We need a seal between the hatch and the lid of an outdoor electronics box that gets sprayed with wash water and must reach IP65.

Take the centre of the lid as datum. The hatch has an upstanding rim, 228 x 398 mm outside, 3 mm thick, with 9 mm outer corner radii. With the lid latched, its flat underside stops 4.5 mm above the rim. That underside is flat out to 123 mm each way across and 208 mm each way lengthwise.

A latch keeper stands just outside the rear run. Its near face is 202.5 mm from the centre, and the seal must not touch it. The lid is opened for every battery change and closed by a light push, so the seal can't need much force. It should stay with the lid. 200 a year.

The gap is 4.5 mm and the closing force has to be small, so I use soft closed-cell foam, 6 mm thick. The rim squeezes it by 1.5 mm, a quarter of its thickness. A self-adhesive back holds it to the lid.

The ring is 233 x 403 mm outside and 212 x 382 mm inside, which makes a band 10.5 mm wide. The rim lands with 2.5 mm of foam outside it and 5 mm inside, so the lid can sit a little off centre and still seal. More width outside would run into the latch keeper. As it is, the rear edge clears the keeper by 1 mm.

I cut it in one piece on a steel-rule die. A strip would be cheaper in foam, but it would have a butt joint where water could enter. The outer corners have an 11 mm radius, to follow the rim round.

CAD program (CadQuery, mm):

```python
"""Lid gasket."""

import cadquery as cq

LID_X = 127
LID_FRONT = -144
LID_BACK = 280
LID_GASKET_T = 6
LID_L = LID_BACK - LID_FRONT
LID_GASKET = [(10.5, 11), (21, 3)]  # inset and corner radius of its two edges


def slab(inset, radius):
    return (
        cq.Workplane("XY")
        .rect(2 * (LID_X - inset), LID_L - 2 * inset)
        .extrude(LID_GASKET_T)
        .edges("|Z")
        .fillet(radius)
    )


outer, inner = LID_GASKET
result = slab(*outer).cut(slab(*inner))
```
